Please design the dead centre for a tailstock. Work turns on it slowly, by hand, with grease.

Datum is the mouth of its socket: Morse 1, 12.065 mm there, narrowing 0.0499 per mm, 55 mm deep. When withdrawn, the surrounding casting stands 2 mm ahead of the mouth. A fitter must be able to free the centre with an open spanner while the socket is held.

The work has 60 degree centre holes with mouths up to 6 mm. A cutter runs 10 mm past the work's end, 5 mm above the axis, and must not touch. The point should lie 30 to 40 mm ahead of the mouth. It carries 1,000 N along the axis and 1,000 N across. We make 300 a year.

The point rubs in the work, so it has to be hard. O1 tool steel is turned, its flats are milled while it is soft, then it is hardened and ground on taper and point. A centre hole in the shank's end supports it.

The tip stands 34 mm ahead of the mouth. 1,000 N across gives 34 N m at the 12.065 mm section, or about 195 N/mm2.

The 13.5 mm head would stand 6.75 mm above the axis in the cutter's path. A flat sloping at 12 degrees lowers it to 4.3 mm at the far end of that path. The flat starts 2.5 mm behind the tip, so the very point stays a full cone.

The taper runs 3.5 mm past its 12.065 mm section. Tapped home, the 14.5 mm ring then stands 3.2 mm ahead of the mouth, clear of the socket so that only the taper seats, and clear of the casting. Two flats on it, 13 mm across, take the spanner.

CAD program (FreeCAD, mm):

```python
"""Centre."""

from math import radians, tan

import FreeCAD as App
import Part
from FreeCAD import Vector

MT_D = 12.065
MT_TAPER = 0.0499
MT_L = 53.5
MT_OUT = 3.5
HEAD_D, HEAD_L, RING_D, RING_L = 13.5, 34, 14.5, 7.5
SPANNER_AF, SPANNER_L = 13, 6  # flats on the ring: a twist with an open spanner frees the centre
POINT_ANGLE, POINT_D = 60, 0.6  # for centre holes to DIN 332
PIP_L = 2.5  # centre hole in the shank's end
FLAT_ANGLE, FLAT_RISE = 12, 1.2  # the flat that clears the cutter, and its height over the point
EDGE = 0.5
POINT_L = (HEAD_D - POINT_D) / 2 / tan(radians(POINT_ANGLE / 2))


def morse(z):
    """Diameter of the taper at z from the socket's mouth."""
    return MT_D + MT_TAPER * z


def section(*steps):
    """Half section of a round piece along z, from (diameter, z) corners."""
    points = [Vector(0, 0, steps[0][1]), *(Vector(d / 2, 0, z) for d, z in steps), Vector(0, 0, steps[-1][1])]
    return Part.Face(Part.makePolygon(points + points[:1]))


part = section((morse(-MT_L) - 2 * EDGE, -MT_L), (morse(EDGE - MT_L), EDGE - MT_L), (morse(MT_OUT), MT_OUT), (RING_D, MT_OUT),
               (RING_D, RING_L), (HEAD_D, RING_L + EDGE), (HEAD_D, HEAD_L - POINT_L), (POINT_D, HEAD_L))
part = part.revolve(Vector(0, 0, 0), Vector(0, 0, 1), 360)

pip = Part.makeCone(PIP_L * tan(radians(POINT_ANGLE / 2)), 0, PIP_L, Vector(0, 0, -MT_L))
part = part.cut(pip)

flat = Part.makeBox(2 * HEAD_L, 2 * HEAD_L, HEAD_L, Vector(-HEAD_L, -HEAD_L, 0))
flat.Placement = App.Placement(Vector(FLAT_RISE, 0, HEAD_L), App.Rotation(Vector(0, 1, 0), 90 - FLAT_ANGLE))
part = part.cut(flat)

for side in (-1, 1):
    y = side * (SPANNER_AF + RING_D) / 2
    part = part.cut(Part.makeBox(RING_D, RING_D, SPANNER_L, Vector(-RING_D / 2, y - RING_D / 2, MT_OUT - EDGE)))

result = part
Part.show(result)
```
